The body of a small linear actuator encloses its screw, keeps the travelling nut from turning, and holds a strip of limit switches. Datum: the screw's axis; y points away from the switches.

- The nut is 24.8 mm wide, with 3 mm corners, and reaches from y = -13.6 to 12.4. It slides over about 100 mm and passes on 0.38 N m.
- The strip is 24.8 mm wide and 1 mm thick, with its front face at y = -20.7. Solder points stand 1.3 mm behind it. The switches on it, within 9 mm of the middle, reach toward the nut.
- A gear plate plugs 13 mm into the upper end and a cap 10 mm into the lower, 164 mm apart at their shoulders. Each takes one screw through the switch-side wall, 2.5 mm off the middle: M3, 9 mm from the top; 2.2 mm, 5 mm from the bottom.

The thrust doesn't pass through this part. It is handled and wiped. 1,200 a year.

Everything here needs the same section along its whole length, so I make it an extrusion in 6063-T6, sawn to 164 mm, drilled and anodised. The die is a modest tool, and it forms guides and grooves that would otherwise be long milling cuts.

Outside it is 28 x 40 mm with 4 mm corners, and the wall is 1.4 mm. The nut has 0.2 mm of play a side. Two inward ribs, at y = -13.8, close the fourth side of its guide. They stop 9 mm from the middle, so the switches can reach through between them. The nut's torque presses it on opposite walls near two diagonal corners, 20 mm apart along the walls, with only some 19 N each.

Behind the ribs, two grooves 1.3 mm wide take the strip's edges, which slide in from the end. The space beyond leaves room for the solder points.

Only two holes are drilled, 3.4 and 2.4 mm, both in the same wall, so one jig does them.

CAD program (CadQuery, mm):

```python
"""Actuator tube."""

import cadquery as cq

M3_CLEAR = 3.4
TUBE_W, TUBE_NEAR, TUBE_R, TUBE_WALL, TUBE_LOW, TUBE_TOP = 28, -26, 4, 1.4, 42, 206
TUBE_IN = TUBE_W / 2 - TUBE_WALL
SIDE_SCREW_X, SIDE_SCREW_LOW, SIDE_SCREW_TOP = 2.5, 47, 197
FIT = 0.2  # a side, between the tube and what slides or plugs into it
NUT_CAM = -13.6
STRIP_T = 1
STRIP_Y = -20.7
SCREW_HOLE = 2.4


def rounded(corners):
    """An outline through corners (x, y), or (x, y, radius)."""
    points = [c[:2] for c in corners]
    outline = cq.Sketch().polygon(points + points[:1])
    for x, y, *radius in corners:
        if radius:
            corner = cq.selectors.NearestToPointSelector((x, y, 0))
            outline = outline.reset().vertices(corner).fillet(radius[0])
    return outline.reset()


def mirrored(half):
    return half + [(-x, *rest) for x, *rest in half[::-1]]


TUBE_OUTSIDE = mirrored([(TUBE_W / 2, TUBE_NEAR, TUBE_R), (TUBE_W / 2, TUBE_W / 2, TUBE_R)])
GROOVE_NEAR, GROOVE_FAR, GUIDE = STRIP_Y - STRIP_T - 0.15, STRIP_Y + 0.15, NUT_CAM - FIT
TUBE_INSIDE = mirrored([(11.2, TUBE_NEAR + TUBE_WALL, 1.5), (11.2, GROOVE_NEAR, 0.4), (TUBE_IN, GROOVE_NEAR), (TUBE_IN, GROOVE_FAR), (11.2, GROOVE_FAR, 0.4), (11.2, GROOVE_FAR + TUBE_WALL, 0.4),  # groove for the limit strip
                        (TUBE_IN, GROOVE_FAR + TUBE_WALL, 0.4), (TUBE_IN, GUIDE - TUBE_WALL, 0.4), (9, GUIDE - TUBE_WALL, 0.4), (9, GUIDE, 0.4), (TUBE_IN, GUIDE, 0.4),  # rib that guides the nut
                        (TUBE_IN, TUBE_IN, TUBE_R - TUBE_WALL)])

tube = cq.Workplane("XY").placeSketch(rounded(TUBE_OUTSIDE)).extrude(TUBE_TOP - TUBE_LOW)
tube = tube.cut(cq.Workplane("XY").placeSketch(rounded(TUBE_INSIDE)).extrude(TUBE_TOP - TUBE_LOW))
for z, d in ((SIDE_SCREW_LOW, SCREW_HOLE), (SIDE_SCREW_TOP, M3_CLEAR)):
    tube = tube.cut(
        cq.Workplane("XZ", origin=(SIDE_SCREW_X, TUBE_NEAR, z - TUBE_LOW))
        .circle(d / 2)
        .extrude(-2 * TUBE_WALL)
    )

result = tube
```
